We need the outer skin of a pluggable optical module that slides into a metal cage. Measure from the module's rear tip (x) and belly (z).

It closes a cast body 13.1 mm wide, z 0.2 to 8.2, open below, and goes on from the rear until it meets stops at x=43. Behind x=3.3 the body's sides taper in by 4°. Pockets in the body's sides, at x=12.45, z=5.2, are 0.45 deep and 2.4 high and run out forward over 7 mm. The skin also traps a 0.05 mm shielding band at x=39.8 to 43, in a sunk seat where the body is 12.9 mm wide, z 0.35 to 8.2.

Outside it must measure 13.55 by 8.55 mm. A host connector enters below, back to x=10.4; the body's edge there ramps up from z=0.2 at x=12.4 to z=1.3. The sides must lead the module into the cage. Heat arrives through the body's roof around x=28 and must pass into the skin. Expect 12.5 N of drag on extraction. Yearly need: 500,000.

Height is scarce, so the skin is 0.2 mm half-hard 304 stainless, stamped and folded into a sleeve. The seam runs along the belly and is laser welded, which keeps the shield closed.

Inside, the sleeve is 8.15 mm high and would clear the roof by 0.15 mm. A panel 26.8 by 9.8 mm is therefore sunk by 0.15 mm to touch it and take the heat; it also gives a place for a label.

Two tabs, 7 mm long and 2 mm wide, lean in by 3°. Their tips stand 0.37 mm inward and catch the pockets' rear walls, so the sleeve cannot slide back. The length keeps their bending strain down: 1.5 × 0.2 × 0.37 / 7² is about 0.23%, before any concentration at the root.

Beside the connector the sides continue as skirts to x=0.5, leaning in 4° to find the cage's mouth. The belly's rear edge turns up 30°, so it cannot snag.

The model, in CadQuery:

```python
"""Cover."""

from math import cos, radians, sin
import cadquery as cq

WIDTH, HEIGHT, LENGTH = 13.55, 8.55, 56.4
OPENING_X = 10.4
LEAD_IN = 1.1
NOSE_X = 43.0
TAPER_X = 3.3
TAPER = 4
COVER_T, COVER_R, COVER_X = 0.2, 0.45, 5.7
PANEL_X, PANEL_L, PANEL_W, PANEL_R, PANEL_DEPTH = 22.7, 26.8, 9.8, 0.6, 0.15
NICK_W, NICK_DEPTH = 7.8, 0.15  # where the strip is cut off
SKIRT_X, SKIRT_H, SEAM = 0.5, 6.7, 0.02  # the seam is laser welded
BELLY_X, LIP_X, LIP_L, LIP_W, LIP_RISE = 12.4, 12.1, 1.9, 11.0, 30
SNAP_X = 12.5
SNAP_Z = 5.2
SNAP_L = 7.0
SNAP_W = 2.0
SNAP_ANGLE = 3
SNAP_SLOT = 0.5


def level(z, x=0):
    return cq.Workplane("XY", origin=(x, 0, z))


def rounded(length, width, r):
    return cq.Sketch().rect(length, width).vertices().fillet(r)


def step(point, length, angle):
    return point[0] + length * cos(radians(angle)), point[1] + length * sin(radians(angle))


def bent(workplane, points, t, r):
    """Section of a sheet of thickness t and inside radius r, along its middle line."""
    start, corner, end = (cq.Vector(*p) for p in points)
    a, b = (corner - start).normalized(), (end - corner).normalized()
    # Normals of the two legs and of the bend's middle, towards the inside
    na = (b - a * a.dot(b)).normalized()
    nb = (b * a.dot(b) - a).normalized()
    m = (b - a).normalized()
    centre = corner + m * ((r + t / 2) / m.dot(na))

    inner, outer = start + na * (t / 2), start - na * (t / 2)
    inner_a, outer_a = centre - na * r, centre - na * (r + t)
    inner_end, outer_end = end + nb * (t / 2), end - nb * (t / 2)
    outer_b = centre - nb * (r + t)
    return (
        workplane.moveTo(inner.x, inner.y)
        .lineTo(inner_a.x, inner_a.y)
        .threePointArc(centre - m * r, centre - nb * r)
        .lineTo(inner_end.x, inner_end.y)
        .lineTo(outer_end.x, outer_end.y)
        .lineTo(outer_b.x, outer_b.y)
        .threePointArc(centre - m * (r + t), outer_a)
        .lineTo(outer.x, outer.y)
        .close()
    )


skirt_z, side = (HEIGHT - SKIRT_H) / 2, (WIDTH - COVER_T) / 2

mouth = cq.Workplane("YZ", origin=(COVER_X, 0, HEIGHT / 2))
cover = (
    mouth.placeSketch(rounded(WIDTH, HEIGHT, COVER_R + COVER_T))
    .extrude(NOSE_X - COVER_X)
    .cut(
        cq.Workplane("YZ", origin=(COVER_X, 0, HEIGHT / 2))
        .placeSketch(rounded(WIDTH - 2 * COVER_T, HEIGHT - 2 * COVER_T, COVER_R))
        .extrude(NOSE_X - COVER_X)
    )
)
nick_l = COVER_X + NICK_DEPTH
cover = cover.cut(
    level(HEIGHT, nick_l / 2).placeSketch(rounded(nick_l, NICK_W, NICK_DEPTH)).extrude(-COVER_T)
)

# Lead-in for the cage's mouth: the sides ramp down to the belly, whose edge is turned in
cover = cover.cut(
    cq.Workplane("XZ")
    .polyline([(0, 0), (BELLY_X, 0), (BELLY_X, COVER_T), (OPENING_X, skirt_z), (0, skirt_z)])
    .close()
    .extrude(WIDTH, both=True)
)
root = LIP_X, COVER_T / 2
lip = bent(
    cq.Workplane("XZ"),
    [(BELLY_X, root[1]), root, step(root, -LIP_L, -LIP_RISE)],
    COVER_T,
    COVER_R,
).extrude(LIP_W / 2, both=True)
cover = cover.union(lip).cut(cq.Workplane("XY").box(2 * LENGTH, SEAM, HEIGHT))

# Sunk label panel
panel = rounded(PANEL_L + 2 * PANEL_DEPTH, PANEL_W + 2 * PANEL_DEPTH, PANEL_R + PANEL_DEPTH)
cover = cover.union(
    level(HEIGHT - COVER_T, PANEL_X).placeSketch(panel).extrude(-PANEL_DEPTH, taper=45)
).cut(level(HEIGHT, PANEL_X).placeSketch(panel).extrude(-PANEL_DEPTH, taper=45))

# Skirts beside the card edge, and snap tabs in their windows
knee, root = (TAPER_X, side), (SNAP_X + SNAP_L, side)
cover = cover.cut(
    level(SNAP_Z, SNAP_X + SNAP_L / 2).box(
        SNAP_L + 2 * SNAP_SLOT, 2 * WIDTH, SNAP_W + 2 * SNAP_SLOT
    )
)
skirt = (
    bent(
        level(HEIGHT / 2),
        [(COVER_X, side), knee, step(knee, SKIRT_X - TAPER_X, TAPER)],
        COVER_T,
        COVER_R,
    )
    .extrude(SKIRT_H / 2, both=True)
    .faces("<Z")
    .edges("<X")
    .chamfer(LEAD_IN)
)
snap = bent(
    level(SNAP_Z),
    [(root[0] + SNAP_SLOT, side), root, step(root, -SNAP_L, SNAP_ANGLE)],
    COVER_T,
    COVER_R,
).extrude(SNAP_W / 2, both=True)
for tab in (skirt, snap):
    cover = cover.union(tab).union(tab.mirror("XZ"))

result = cover
```
